This part roofs a racing quadcopter's speed controllers, takes their heat, and carries the radio gear and the cover. Datum: craft's middle, level with the post tops; x right, y forward.

- Six posts with M3 threads: (±21, 50.5), (±21, −50.5), (±22, 11).
- Four controllers, 16 × 34 mm, centred at (±8.8, ±40), with tops 2.9 mm below the datum. Soft 3 mm pads go between.
- On top: a video transmitter, 30 × 21 mm, 2.4 W, at (12, −10.5), held by 2.5 × 1 mm cable ties; a receiver at (0, 46), whose lead comes up at y = 22 and ends in a 16 × 5 mm plug that has to pass too.
- A set-up plug comes in from the left at y = 0, through a 13 mm hole in the cover, centred 2.4 mm below the datum.
- The cover takes M3 screws from outside, 6.6 mm below the datum. Its inner wall is at x = ±27.5 for y = 41.5, and ±29.2 for y = −55. It leans in 3° upward and narrows towards nose and tail by 7° and 4°. Elsewhere it stays at least 26.5 mm from the middle, and 30 mm beside the transmitter.

3,000 yearly.

Heat has to spread from four controllers and a transmitter, so I choose aluminium: 1 mm 5052, laser-cut, folded and anodised. A plastic deck would hold the parts but trap the heat.

The sheet lies flat on the posts, with six 3.2 mm holes. It squeezes the 3 mm pads into the 2.9 mm gap, which holds the controllers down and gives their heat a way out.

Four ears, 9 mm wide, fold down 87° to lie flat against the cover's leaning walls. Their bend lines are turned in plan to follow the wall. Each has a 4.3 mm hole for an M3 clinch nut, since 1 mm of aluminium is too thin to tap. The usual nut has a shank of up to 4.22 mm and asks for a hole of 4.25 to 4.33 mm, so a 4.2 mm hole would be at least 0.05 mm too small.

A notch 12.5 mm wide runs in from the left edge to x = −8 for the set-up plug. The receiver's lead comes up through an 18 × 8 mm window. Four slots, 4 × 2 mm, let two cable ties pass round the transmitter.

The model, in CadQuery:

```python
"""Deck."""

import math
import cadquery as cq

FOOT_T = 3
LEG_H = 47
PLATE_T = 3
ARM_T = 3
DECK_T = 1
BOARD_T = 1.6
SPACER_H = 3
POST_H = 12
STRIP_Z = FOOT_T + LEG_H
ARM_Z = STRIP_Z + BOARD_T + ARM_T  # the heights of the canopy and its screws count from here
PLATE_TOP = ARM_Z + PLATE_T
MAIN_Z = PLATE_TOP + SPACER_H
MAIN_TOP = MAIN_Z + BOARD_T
DECK_Z = MAIN_TOP + POST_H
M3_HOLE = 3.2
NUT_SEAT = 4.3  # an M3 clinch nut asks for 4.25 to 4.33
CANOPY = [
    (-78, 28.2, 14, 25.4, 18.4, 9.0, 1.5),
    (-67, 29.0, 17, 24.8, 22.6, 8.4, 1.5),
    (-52, 29.9, 21, 22.5, 28.2, 7.7, 1.5),
    (-30, 31.2, 25, 19.0, 35.4, 6.5, 1.3),
    (-12, 31.4, 26, 17.0, 38.6, 5.8, 1.0),
    (16, 30.1, 26, 16.0, 39.8, 6.4, 0.4),
    (36, 28.4, 26, 17.0, 39.6, 9.0, 0.3),
    (48, 27.2, 26, 19.0, 39.2, 12.0, 0.3),
    (56, 31.8, 26, 22.0, 38.4, 13.6, 0.6),
    (68, 27.6, 28, 22.2, 37.4, 13.8, 1.2),
    (84, 23.4, 27, 19.4, 35.6, 11.4, 1.5),
    (100, 18.6, 26, 14.0, 33.6, 8.6, 1.7),
    (108, 15.2, 20, 11.6, 25.0, 7.0, 0.8),
    (118, 9.6, 9, 7.6, 11.5, 4.0, 0.2)]
CANOPY_T = 0.9
CANOPY_DRAFT = 3
FRONT_SCREW = (41.5, 13)
TAIL_SCREW = (-55, 13)
WINDOW_R = 2
DECK = [(15, 60, 3), (24, 54, 2), (24, 34.5, 2), (18, 31, 2), (18, 21, 2), (26, 16, 2), (26, -23, 2), (18, -28, 2), (18, -41, 2), (25.5, -45.5, 2), (25.5, -59.5, 0),
        (18, -59.5, 2), (15, -57, 2)]
DECK_BEND, EAR_W, EAR_R, EAR_END = 1, 9, 3, 4.5
DECK_WINDOWS = [(0, 19, 18, 8), (0, -39, 24, 10)]  # the receiver's lead comes up through the first
USB_NOTCH = (-8, 12.5)  # inner end and width
END_POSTS, MIDDLE_POST = [(21, 50.5), (21, -50.5)], (22, 11)
VTX_AT = (12, -10.5)
VTX_SIZE = (30, 21, 4.5)
TIE_X = (-4, 6)
TIE_W = 2.5
TIE_T = 1
SIDES = (1, -1)


def tan(degrees):
    return math.tan(math.radians(degrees))


def polar(radius, degrees):
    return radius * math.cos(math.radians(degrees)), radius * math.sin(math.radians(degrees))


def both_sides(*points):
    return [(side * x, y) for x, y in points for side in SIDES]


def rounded_plate(corners):
    """A plate through corners x, y, each rounded to its radius."""
    plate = cq.Workplane("XY").polyline([(x, y) for x, y, _ in corners]).close().extrude(DECK_T)
    for x, y, radius in corners:
        if radius:
            plate = plate.edges("|Z").edges(cq.selectors.NearestToPointSelector((x, y, DECK_T / 2))).fillet(radius)
    return plate


def symmetric(half):
    return rounded_plate(half + [(-x, y, radius) for x, y, radius in reversed(half)])


def faired(rows, at):
    """The row at a station, on a smooth curve through the given rows that never overshoots them."""
    rates = [[(v - u) / (b[0] - a[0]) for u, v in zip(a, b)] for a, b in zip(rows, rows[1:])]
    slopes = [rates[0], *([2 * p * q / (p + q) if p * q > 0 else 0 for p, q in zip(a, b)] for a, b in zip(rates, rates[1:])), rates[-1]]
    k = min(max(sum(row[0] <= at for row in rows) - 1, 0), len(rows) - 2)
    step = rows[k + 1][0] - rows[k][0]
    t = (at - rows[k][0]) / step
    return [(1 + 2 * t) * (1 - t) ** 2 * a + t * (1 - t) ** 2 * step * p + t * t * (3 - 2 * t) * b + t * t * (t - 1) * step * q
            for a, b, p, q in zip(rows[k], rows[k + 1], slopes[k], slopes[k + 1])]


def side_screw_plane(y, high, side):
    """Where a side screw bears on the canopy, with z along the wall's normal."""
    wall = lambda at: (row := faired(CANOPY, at))[1] + (row[2] - high) * tan(CANOPY_DRAFT)
    normal = cq.Vector(side, wall(y - 0.5) - wall(y + 0.5), 0).normalized() + cq.Vector(0, 0, tan(CANOPY_DRAFT))
    return cq.Plane(cq.Vector(side * wall(y), y, high), cq.Vector(0, 0, 1).cross(normal), normal)


SIDE_PLANES = [side_screw_plane(*screw, side) for screw in (FRONT_SCREW, TAIL_SCREW) for side in SIDES]
POSTS = both_sides(*END_POSTS, MIDDLE_POST)


def window(x, y, width, length, radius=WINDOW_R):
    return (cq.Workplane("XY").box(width, length, DECK_T, centered=(True, True, False))
            .edges("|Z").fillet(radius).translate((x, y, 0)))


EAR_ANGLE = 90 - CANOPY_DRAFT
EAR_SEATS = [cq.Plane(plane.origin - plane.zDir * CANOPY_T + cq.Vector(0, 0, ARM_Z - DECK_Z), plane.xDir, plane.zDir)
             for plane in SIDE_PLANES]  # on each ear's outer face, z along its screw
VTX_TIES = [(VTX_AT[0] + x, VTX_AT[1]) for x in TIE_X]


def ear_bend(seat):
    """Where an ear's bend starts, with x pointing outward, and the straight run from the bend's end to the screw."""
    normal = seat.zDir
    out, (sideways, down) = cq.Vector(normal.x, normal.y, 0).normalized(), polar(1, EAR_ANGLE)
    run = (-DECK_BEND + (DECK_BEND + DECK_T) * sideways - seat.origin.z) / down
    origin = cq.Vector(seat.origin.x, seat.origin.y, 0) - out * ((DECK_BEND + DECK_T) * down + run * sideways)
    return cq.Plane(origin, out, cq.Vector(0, 0, 1)), run


def ear_tab(start, screw):
    """An ear in the flat, along x from start to past its screw."""
    return (rounded_plate([(start, -EAR_W / 2, 0), (screw + EAR_END, -EAR_W / 2, EAR_R), (screw + EAR_END, EAR_W / 2, EAR_R), (start, EAR_W / 2, 0)])
            .cut(cq.Workplane("XY").moveTo(screw, 0).circle(NUT_SEAT / 2).extrude(DECK_T)))


def deck_flat():
    """The deck up to the start of its bends."""
    flat = symmetric(DECK)
    for seat in EAR_SEATS:
        flat = flat.union(cq.Workplane(ear_bend(seat)[0]).moveTo(-3, 0).rect(6, EAR_W).extrude(DECK_T))
    for sizes in DECK_WINDOWS + [(USB_NOTCH[0] - 15, 0, 30, USB_NOTCH[1])]:
        flat = flat.cut(window(*sizes))
    for x, y in VTX_TIES:
        for way in SIDES:
            flat = flat.cut(window(x, y + way * (VTX_SIZE[1] + TIE_T) / 2, TIE_W + 1.5, TIE_T + 1, 0.5))
    return flat.cut(cq.Workplane("XY").pushPoints(POSTS).circle(M3_HOLE / 2).extrude(DECK_T))


deck = deck_flat()
for seat in EAR_SEATS:
    start, run = ear_bend(seat)
    bend = (cq.Workplane("YZ").moveTo(0, DECK_T / 2).rect(EAR_W, DECK_T)
            .revolve(EAR_ANGLE, (0, -DECK_BEND, 0), (1, -DECK_BEND, 0)))
    tab = ear_tab(0, run).rotate((0, 0, -DECK_BEND), (0, 1, -DECK_BEND), EAR_ANGLE)
    ear = bend.union(tab)
    deck = deck.union(cq.Workplane(obj=ear.val().moved(cq.Location(start))))

result = deck
```
